Beside the crawler's hull we need a closed float that fills out the left of the deck and helps it upright when it heels. It should displace at least 0.4 litres. Datum: x from the hull's centreline, y astern, z up from the deck.

- Hull side: flat at x 61, back to y 162. From y -44 to 62 and from 90 to 158 a ledge has its underside at z -7, from x 51 to 61; below it the side is recessed to x 51. Three M4 threads go right through the ledge, at x 56 and y -28, 23 and 125.
- Ahead: a lamp pod ends at y -72.3, reaching x 130 and z -49.
- Two hull lugs, 28 long, at y -58 and 76, reach x 88 below z -36. The rear one also has a post up to the deck, out to x 77.
- Below: a rail's top edge at z -51.6.

It gets knocked against pipe walls in sewage and must come off for replacement. 120 a year.

A closed hollow shape that wraps round two lugs suits nylon powder printing in PA12; at 120 a year no tool is needed. Paint seals the surface.

The walls are 1.5 mm. The float is 49 deep, so it ends level with the pod and 2.6 above the rail. Apart from its tabs, it keeps at least 0.3 from hull, pod and lugs. Its outline displaces about 0.47 litres.

Three tabs, 16 wide and 4 thick, reach under the ledge at y -28, 23 and 125, each with a 4.5 hole for an M4 screw from below. Behind each tab a wedge inside the float spreads the load down the inner wall.

Loose powder leaves through two 10 mm holes in the inner wall, at y -25 and 140. They face the hull's recess, so their plugs have room and are sheltered. The outer edge curves in to x 82 between the lugs, and a lip 4 high runs along the deck's edge.

The model, in CadQuery:

```python
"""Left wing. A closed float, whose tabs are screwed under the hull's ledge; its two powder holes are plugged. In the body's coordinates."""

import math

import cadquery as cq

SCREW_X = 136
ARM_LEAN = 32
CLEARANCE = {2: 2.2, 2.5: 2.9, 3: 3.4, 4: 4.5, 5: 5.5, 6: 6.6}
LEAD_IN = 0.5
RAIL_W = 22
RAIL_TOP = 115
LUG_Y = (-58, 76)
LUG_L = 28
BODY_BACK = 162
WING_H = 49
BELLY_X = 51
POD_FRONT = -132
POD_CORNER_X = 60
FACET_L = 45
FACET_ANGLES = (25, 50)
POD_BACK = -72.3
WAIST, TAIL_X, TAIL_WING_Y, WING_LIP = (82, -3), 120, 62, (2.5, 4)
WING_WALL, WING_LEDGE, WING_GAP, WING_TAB, WING_SCREW_Y, WING_PLUGS, WING_PLUG_D = 1.5, 7, 0.3, (16, 4), (-28, 23, 125), (-25, 140), 10
LUG_ROOF = 36
LUG_POST_X = 77
LID_X = 61
LID_SCREW_X = 56

lean = math.radians(ARM_LEAN)
LUG_X = round(SCREW_X + RAIL_W / 2 * math.cos(lean) - RAIL_TOP * math.sin(lean) + 4)
FACET_ENDS = [cq.Vector(POD_CORNER_X, POD_FRONT)]
for angle in FACET_ANGLES:
    a = math.radians(angle)
    FACET_ENDS.append(FACET_ENDS[-1] + cq.Vector(FACET_L * math.cos(a), FACET_L * math.sin(a)))


def extrude_down(wires, depth):
    return cq.Workplane("XY").newObject(wires).toPending().extrude(-depth)


def wing_solid(inset):
    """The left wing's outside, or the room inside it, clear of the hull's lugs."""
    corner, front, gap = FACET_ENDS[-1], POD_BACK + WING_GAP, WING_GAP + inset
    plan = (
        cq.Workplane("XY", origin=(0, 0, -inset))
        .polyline([
            (TAIL_X, TAIL_WING_Y), (TAIL_X, BODY_BACK), (LID_X + WING_GAP, BODY_BACK),
            (LID_X + WING_GAP, front), (corner.x, front), (corner.x, corner.y + 9),
        ])
        .threePointArc(WAIST, (TAIL_X, TAIL_WING_Y))
        .close()
        .val()
    )
    for y, radius in ((BODY_BACK, 9), (TAIL_WING_Y, 4)):
        nearest = cq.selectors.NearestToPointSelector((TAIL_X, y, -inset))
        plan = plan.fillet2D(radius, nearest.filter(plan.Vertices()))

    if inset:
        wing = extrude_down(plan.offset2D(-inset, "intersection"), WING_H - 2 * inset)
    else:  # the deck's edge stands out as a lip, which runs out at the pod
        beyond = cq.Workplane("YZ", origin=(corner.x, 0, 0)).rect(400, 400).extrude(WING_LIP[0] + 1)
        lip = extrude_down([plan.moved(cq.Location(cq.Vector(WING_LIP[0], 0, 0)))], WING_LIP[1]).cut(beyond)
        wing = extrude_down([plan], WING_H).union(lip)

    lug_l = LUG_L + 2 * gap + 0.2
    lugs = (
        cq.Workplane("XY", origin=(0, 0, gap - LUG_ROOF))
        .pushPoints([(0, y) for y in LUG_Y])
        .rect(2 * (LUG_X + gap), lug_l)
        .extrude(-WING_H)
    )
    post = cq.Workplane("XY").center(0, LUG_Y[1]).rect(2 * (LUG_POST_X + gap), lug_l).extrude(-WING_H)
    return wing.cut(lugs).cut(post)


outside, room = wing_solid(0), wing_solid(WING_WALL)
length, thick = WING_TAB
part = outside.cut(room)
for y in WING_SCREW_Y:
    root = LID_X + WING_GAP + WING_WALL
    tab = [(BELLY_X + LEAD_IN, -WING_LEDGE), (BELLY_X + LEAD_IN, -WING_LEDGE - thick), (root - 1, -WING_LEDGE - thick), (root - 1, -WING_H / 2),
           (root + 5, -WING_LEDGE - thick), (root + 5, -1), (root - 1, -1), (root - 1, -WING_LEDGE)]
    part = part.union(cq.Workplane("XZ", origin=(0, y, 0)).polyline(tab).close().extrude(length / 2, both=True))
    part = part.cut(cq.Workplane("XY", origin=(LID_SCREW_X, y, -WING_LEDGE)).circle(CLEARANCE[4] / 2).extrude(-thick))
for y in WING_PLUGS:
    part = part.cut(cq.Workplane("YZ", origin=(LID_X, y, -LUG_ROOF)).circle(WING_PLUG_D / 2).extrude(WING_GAP + WING_WALL + 1))

result = part
```
